- Running surface of a driven wheel on an indoor cart.
- It sits on an aluminium hub 184 mm in diameter and 50 mm wide.
- The axle is 100 mm above the floor.
- Carries up to 2.6 kN at 1.26 m/s and passes 55 N m, or 150 N m at peak, in both directions.
- Runs on dry, dusty sealed concrete and turns on the spot often. It must grip, not mark the floor, and not creep on the hub.
- Yearly need: 400.

Hub and axle height leave 8 mm for the tread. Polyurethane grips concrete and stands the scrubbing of turns on the spot better than a soft rubber would.

I mould it straight onto the primed hub. The peak of 150 N m is about 1630 N at the hub's surface. It does not spread all round the hub, but passes mostly through the bond above the patch that touches the floor. I take that patch as 20 mm long, and it is 44 mm wide between the chamfers: 1630 / (20 x 44) is about 1.9 MPa. A sound bond of polyurethane to primed aluminium holds several times that, so it needs no grooves or keys, and the bore stays plain.

The tread covers the hub's full 50 mm width, which spreads the load. Both outer edges have a 3 mm chamfer, because a square edge would be the first thing to tear when the wheel pivots under load.

The model, in CadQuery:

```python
"""Tread."""

import cadquery as cq

WHEEL_D = 200
WHEEL_W = 50
TREAD_T = 8
HUB_D = WHEEL_D - 2 * TREAD_T

result = (
    cq.Workplane("XY")
    .circle(WHEEL_D / 2)
    .extrude(WHEEL_W)
    .faces("<Z or >Z")
    .edges()
    .chamfer(3)
    .cut(cq.Workplane("XY").circle(HUB_D / 2).extrude(WHEEL_W))
)
```
